The cast volute of a pool robot's pump is open from below, and this part closes it against 1.2 bar and carries the inlet's diffuser ring, which must come off downward on its own. From the pump axis, with y toward the rear, the waterway reaches 107 mm at +x, 93 at -y and 79 at -x, and ends in a 32 mm radius about (36, 185); blind M5 holes in the volute's lower face lie at (111, -19), (71, -80), (-56, -74), (-84, 11), (14, 73), (-2, 141), (21, 221), (82, 165) and (103, 73). The ring has a 100 mm spigot and a 132 mm rim with four M5 screws on a 116 mm circle at 45 degrees, a bottom plate, with a 136 mm hole that lets the ring through, lies 9 mm below the volute's face, the water is chlorinated, and 150 are needed a year.

A flat plate does this job, so I laser-cut it from 5 mm 5052-H32, which stands pool water and needs no tool. Its outline follows the waterway with a 9 mm margin and an 18 mm round land at each screw.

Taken as a supported disc of 90 mm radius, it sees 1.24 × 0.12 × 90²/5² = 48 MPa. Even doubled at the edge of the hole, that is half of the 193 MPa yield. The whole waterway, about 0.034 m², pushes with 4 kN, or 450 N a screw.

Only 4 mm remain above the bottom plate, less than an M5 cap head, so the nine holes are countersunk. The countersink goes 2.85 mm deep and leaves 2.15 mm under the head; a 3 mm sheet would leave almost nothing. The central hole is 100.6 mm, 0.6 over the spigot. Four 6.4 mm holes take self-clinching M5 nuts, so the ring unscrews from below while the guard stays on.

The model, in CadQuery:

```python
"""Wear guard. Shuts the volute from below against 1.2 bar, and carries the diffuser ring.

The origin is the robot's, on the floor: the pump axis stands at x = 0, y = -171, and the volute's lower face lies at z = 28.
"""

import math
import cadquery as cq

PUMP_Y = -171
OUTLET = (36, 14)
CLEAR = {3: 3.4, 4: 4.5, 5: 5.5, 6: 6.6, 8: 9.0}
CLINCH = {4: (5.4, 7.9), 5: (6.4, 8.7)}  # self-clinching nuts: shank, body


def polar(r, angle, centre=(0, 0)):
    return centre[0] + r * math.cos(math.radians(angle)), centre[1] + r * math.sin(math.radians(angle))


VOLUTE_FOOT = 28
SCROLL_WALL = 9
SCROLL_RADIUS, SCROLL_STEP, PASSAGE_END, TONGUE_LEAN = 100, 7, 32, 192
GUARD_THICK = 5
DIFFUSER = 100
DIFFUSER_CIRCLE = 116
GUARD_SCREWS = [(111, -190), (71, -251), (-56, -245), (-84, -160), (14, -98), (-2, -30), (21, 50), (82, -6), (103, -98)]
GUARD_FOOT = VOLUTE_FOOT - GUARD_THICK


def scroll(plane, grow=0):
    """The water's way: four arcs round the impeller, then straight to the outlet."""
    s = SCROLL_STEP
    arcs = [((x * s, PUMP_Y + y * s), SCROLL_RADIUS - 2 * s * k + grow) for k, (x, y) in enumerate([(1, 1), (1, -1), (-1, -1), (-1, 1)])]
    span, end = cq.Vector(*OUTLET) - cq.Vector(*arcs[0][0]), PASSAGE_END + grow
    leave = math.degrees(math.atan2(span.y, span.x) - math.acos((arcs[0][1] - end) / span.Length))
    wall = (cq.Vector(*OUTLET) - cq.Vector(*arcs[3][0])).dot(cq.Vector(*polar(1, TONGUE_LEAN))) + end
    tongue = TONGUE_LEAN - math.degrees(math.acos(wall / arcs[3][1]))
    turns = [(leave, -90), (-90, -180), (180, 90), (90, tongue)]

    path = plane.moveTo(*polar(arcs[0][1], leave, arcs[0][0]))
    for (centre, r), (a, b) in zip(arcs, turns):
        path = path.threePointArc(polar(r, (a + b) / 2, centre), polar(r, b, centre))
    return (
        path.lineTo(*polar(end, TONGUE_LEAN, OUTLET))
        .threePointArc(polar(end, (TONGUE_LEAN + leave) / 2, OUTLET), polar(end, leave, OUTLET))
        .close()
    )


foot = cq.Workplane("XY", origin=(0, 0, GUARD_FOOT))
lugs = foot.pushPoints(GUARD_SCREWS).circle(9).extrude(GUARD_THICK)
blank = scroll(cq.Workplane("XY", origin=(0, 0, GUARD_FOOT)), SCROLL_WALL).extrude(GUARD_THICK).union(lugs)

# The outline with its inside corners rounded
guard = (
    cq.Workplane("XY", origin=(0, 0, VOLUTE_FOOT))
    .newObject(blank.faces(">Z").wires().vals())
    .toPending()
    .offset2D(8)
    .offset2D(-8)
    .extrude(-GUARD_THICK)
)

# The diffuser's seat and its clinch nuts
guard = (
    guard.copyWorkplane(cq.Workplane("XY", origin=(0, PUMP_Y, VOLUTE_FOOT)))
    .pushPoints([(0, 0)])
    .hole(DIFFUSER + 0.6)
    .polarArray(DIFFUSER_CIRCLE / 2, 45, 360, 4)
    .hole(CLINCH[5][0])
)

# For ISO 10642 heads, which lie flush with the lower face; on the YX plane, which looks down, x and y change places
guard = (
    guard.copyWorkplane(cq.Workplane("YX", origin=(0, 0, GUARD_FOOT)))
    .pushPoints([(y, x) for x, y in GUARD_SCREWS])
    .cskHole(CLEAR[5], 2.24 * 5, 90)
)

result = guard
```
